The case carries the ring gear and encloses the bevel gears of a front differential. It turns with 946 N m lasting and 2,208 N m peaks, in oil at up to 130 °C. Measure along the axle from the gears' common centre, positive toward the lid.

- Lid: spigot 68.04 mm, face at +30.
- Ring gear: 104 mm bore, back at +25, sixteen M8 threads on a 124 mm circle.
- Bearing: 45 mm bore, 20 mm wide, back at -40.
- Side gear: 66.7 mm across; hub 35.92 mm, ending at -39; thrust washer seated at -30.
- Two planet gears: their washers seat on a 40 mm radius sphere.
- Cross shaft: 16.95 mm, 99 mm long, through the centre; a 5 x 40 mm pin parallel to the axle, 44.5 mm out, locks it and must be removable.
- Half shaft: under 30 mm.
- Pinion: comes within 58 mm of the axle.

All gears enter from the lid's side, and oil must reach them. 20,000 a year.

Ductile iron, sand cast round a core, gives the hollow shape cheaply and wears well under turning hubs. The casting is turned and drilled, and its journal and ring pilot are ground in one holding so that the ring runs true to the bearing.

The 68 mm mouth passes the 66.7 mm side gear. Inside, the cavity opens to the 40 mm sphere on which the planets' washers seat. The body is about 100 mm across, which leaves 8 mm to the pinion and a 10 mm wall for the cross shaft. Each shaft end pushes with 2,208 / 2 / 0.045 = 24.5 kN at the peak; on about 17 x 8.5 mm that is 170 MPa.

The lock pin's hole starts in the flange face, where the lid covers it. It continues at 4.2 mm out of the back, so that a punch can drive the pin out. Two 25 mm windows, square to the cross shaft, let oil in. The flange is 5 mm thick with sixteen 8.5 mm holes.

CAD program (FreeCAD, mm):

```python
"""Case."""

import math

import FreeCAD as App
import Part
from FreeCAD import Vector

CASE_BEARING = 45, 75, 20, 20, 15.5, 15  # 32009
PRESS = 0.02
JOURNAL_R = CASE_BEARING[0] / 2 + PRESS
LOWER_CONE = -40
RING_BORE = 104
RING_BOLT_R = 62
RING_BOLTS = 16
SPHERE_R = 40
THRUST_Z = 30
HUB_D = 36
HUB_END = 39
SHAFT_D = 17
MOUTH_D = 68
AXLE_R = 15
CASE_R = 73
CASE_T = 5
WINDOW_D = 25
RING_BOLT_CLEAR = 8.5
PIN_X = 44.5
PIN_D = 5
PIN_L = 40
PUNCH_D = 4.2
PUNCH_DEEP = 60
LEAD_R, LEAD_L = 17, 3.5  # a lead-in of 30 degrees in the journal's end, for the half shaft's clip
CASE_END = LOWER_CONE - 19.5
PILOT_R = RING_BORE / 2 + PRESS
CASE = [(MOUTH_D / 2, THRUST_Z - 0.5), (MOUTH_D / 2 + 0.5, THRUST_Z), (CASE_R, THRUST_Z), (CASE_R, THRUST_Z - CASE_T),
        (PILOT_R, THRUST_Z - CASE_T), (PILOT_R, 17), (50.5, 15), (49.8, -21), (28, LOWER_CONE + 1), (28, LOWER_CONE),
        (JOURNAL_R, LOWER_CONE), (JOURNAL_R, CASE_END + 1), (JOURNAL_R - 1, CASE_END), (LEAD_R, CASE_END), (AXLE_R, CASE_END + LEAD_L),
        (AXLE_R, -HUB_END - 1), (HUB_D / 2, -HUB_END - 1), (HUB_D / 2, -THRUST_Z), (25, -THRUST_Z), (MOUTH_D / 2, 0)]

# the turned body, with its outer shoulder rounded
profile = Part.makePolygon([Vector(r, 0, z) for r, z in CASE + CASE[:1]])
case = Part.Face(profile).revolve(Vector(0, 0, 0), Vector(0, 0, 1), 360)
shoulder = min(case.Edges, key=lambda e: e.CenterOfMass.distanceToPoint(Vector(0, 0, -21)))
case = case.makeFillet(18, [shoulder])

# the spherical inside, flat at the lower thrust face
cavity = Part.makeSphere(SPHERE_R).common(Part.makeBox(100, 100, 100, Vector(-50, -50, -THRUST_Z)))
window = Part.makeCylinder(WINDOW_D / 2, 120, Vector(0, -60, 0), Vector(0, 1, 0))
shaft = Part.makeCylinder(SHAFT_D / 2, 120, Vector(-60, 0, 0), Vector(1, 0, 0))

# the shaft's locking pin, and the smaller hole to punch it out
pin_top = Vector(PIN_X, 0, THRUST_Z)
pin = Part.makeCylinder(PIN_D / 2, PIN_L + 1, pin_top, Vector(0, 0, -1))
punch = Part.makeCylinder(PUNCH_D / 2, PUNCH_DEEP, pin_top, Vector(0, 0, -1))

ring_bolts = []
for i in range(RING_BOLTS):
    a = 2 * math.pi * i / RING_BOLTS
    foot = Vector(RING_BOLT_R * math.cos(a), RING_BOLT_R * math.sin(a), -50)
    ring_bolts.append(Part.makeCylinder(RING_BOLT_CLEAR / 2, 100, foot))

result = case.cut(cavity).cut(window).cut(shaft).cut(pin).cut(punch).cut(ring_bolts).removeSplitter()
Part.show(result)
```
